We need the rubbing seal for a greased ball bearing in dust and splashed water, -15 to 90 °C. Old grease must be able to push out past it; dirt mustn't get in.

It is carried by a still steel washer: bore 64 mm, 0.6 thick, inner face at z = 0, z pointing outward. The washer's upturned rim is 78 inside. The seal rubs on a ground steel land of 59.8 mm, turning at 1,500 r/min, whose flat ends at z = 1.1. It's pushed on over a 58.5 mm ring end with threaded holes in it, which must not cut it.

Inside the bearing, the balls come up to z = -1.8, and the cage, 64.6 mm inside, to z = -0.7. Outside, a turning steel disc has its face at z = 2.1. The yearly need is 60,000.

Nitrile rubber stands the grease and this temperature, and at 59.8 mm and 1,500 r/min the land runs at only 4.7 m/s. The rubber is moulded straight onto the washer, round its bore and over its outer face to 75 mm, so the bond has area and nothing needs clipping on.

The lip starts 1.3 mm inside the washer and leans outward to its edge. Pressure from inside lifts it and lets old grease go, while dirt from outside presses it down. Its root stays 0.5 mm from the balls and 0.5 mm inside the cage.

Free, the edge is 59.2 mm across: 0.3 mm of grip a side on the land, yet clear of the 58.5 mm ring end and its holes. The edge is a small flat, which moulds cleanly. The rubber on the face ends at z = 1.5, 0.6 short of the turning disc.

The model, in CadQuery:

```python
"""Seal lip. Rubber bonded to the washer's bore and outer face. The lip starts inside the cage and leans outward; it is drawn unfitted."""

import cadquery as cq

LAND_D = 59.8
SEAL_W = 1.5
WASHER_BORE = 64
WASHER_T = 0.6
LIP_ROOT_D, LIP_HEEL_D, LIP_DROP, LIP_T = 61.6, 63.6, 1.3, 1
LIP_GRIP, LIP_TIP = 0.3, 0.3  # fitted, the lip's edge runs 0.8 short of the shoulder; 0.7 bar of grease lifts it
NOTCH_D, BOND_BORE, BOND_D = 62, 63, 75  # room behind the lip, and the rubber that is bonded to the washer's face

tip, heel, bond = LAND_D / 2 - LIP_GRIP, LIP_HEEL_D / 2, BOND_D / 2
seal = (
    cq.Workplane("XZ")
    .polyline([
        (tip, 0), (LIP_ROOT_D / 2, -LIP_DROP), (heel, -LIP_DROP), (heel, 0), (WASHER_BORE / 2, 0), (WASHER_BORE / 2, WASHER_T),
        (bond, WASHER_T), (bond, SEAL_W), (BOND_BORE / 2, SEAL_W), (NOTCH_D / 2, LIP_T - LIP_DROP), (tip + LIP_TIP, LIP_TIP),
    ])
    .close()
    .revolve(360, (0, 0, 0), (0, 1, 0))
)

result = seal
```
